On a leg trainer, a cradle behind each calf swings about a pivot beside the ankle and is set to the length of the leg. This part joins pivot and cradle. Measured from the pivot's axis, it begins in a notch 14.1 mm wide in a stainless hub of 27 mm radius; the notch's floor is at 13 mm.

The cradle's sleeve is 14.4 mm square inside, with corners of 1.8 mm radius, and 130 mm deep to its blind end. Its open end must be set anywhere from 55 to 150 mm. A knob with a 4 mm tip clamps it from above, 12 mm inside that end. A leg loads the cradle with up to 130 N, as far as 287 mm from the pivot and about 80 mm to one side. Skin and disinfectant touch it; 240 a year.

The leg lies to one side, so it twists the rod with 130 × 0.08 = 10 N m as well as bending it. Bright 14 mm square bar fills the sleeve with 0.2 mm on each side, and the cradle cannot roll. Stainless 304 needs no paint, which the sliding sleeve would scrape off.

The bar is sawn to 170 mm, and its four long edges are milled to a radius of 2 mm: left sharp, they would foul the sleeve's rounded corners by almost 0.5 mm. It ends 183 mm from the pivot, 2 mm short of the sleeve's blind end when the cradle is closest. With the cradle farthest out, 33 mm is still engaged.

A groove 4.2 mm wide and 2 mm deep in the top takes the knob's tip. Its ends stop the sleeve at both limits, so the cradle cannot be pulled off while the tip is in the groove. One turn of the knob is enough to set the length; three turns, at 0.7 mm each, lift the tip out, and the sleeve can then slide off. Bending is greatest when the swing rests on its stop: 130 N at 260 mm from the hub's rim is 34 N m, about 75 MPa. The first 14 mm lies in the notch and is welded there.

The model, in FreeCAD:

```python
"""Calf rod. It runs along z from the notch's floor, 13 mm from the pivot's axis; its top faces +x."""

import FreeCAD as App
import Part
from FreeCAD import Vector

CALF_ROD = 14
CALF_ROD_X = 13
CALF_ROD_L = 170
CALF_TUBE_X = 105
CALF_TRAVEL, CALF_KNOB_X, CALF_GROOVE = (-50, 45), 12, (4.2, 2)  # the knob's tip runs in a groove of the rod
HEAD = Vector(1, 0, 0)

CALF_GROOVE_ENDS = [CALF_TUBE_X + CALF_KNOB_X - CALF_ROD_X + end for end in CALF_TRAVEL]

rod = Part.makeBox(CALF_ROD, CALF_ROD, CALF_ROD_L, Vector(-CALF_ROD / 2, -CALF_ROD / 2, 0))
rod = rod.makeFillet(2, [e for e in rod.Edges if abs(e.BoundBox.ZLength - CALF_ROD_L) < 0.01])

wide, deep = CALF_GROOVE
r = wide / 2
x = CALF_ROD / 2 - deep
low, high = CALF_GROOVE_ENDS
floor = Part.Face(Part.Wire([
    Part.Arc(Vector(x, -r, low), Vector(x, 0, low - r), Vector(x, r, low)).toShape(),
    Part.LineSegment(Vector(x, r, low), Vector(x, r, high)).toShape(),
    Part.Arc(Vector(x, r, high), Vector(x, 0, high + r), Vector(x, -r, high)).toShape(),
    Part.LineSegment(Vector(x, -r, high), Vector(x, -r, low)).toShape(),
]))
rod = rod.cut(floor.extrude(HEAD * deep))

result = rod
Part.show(result)
```
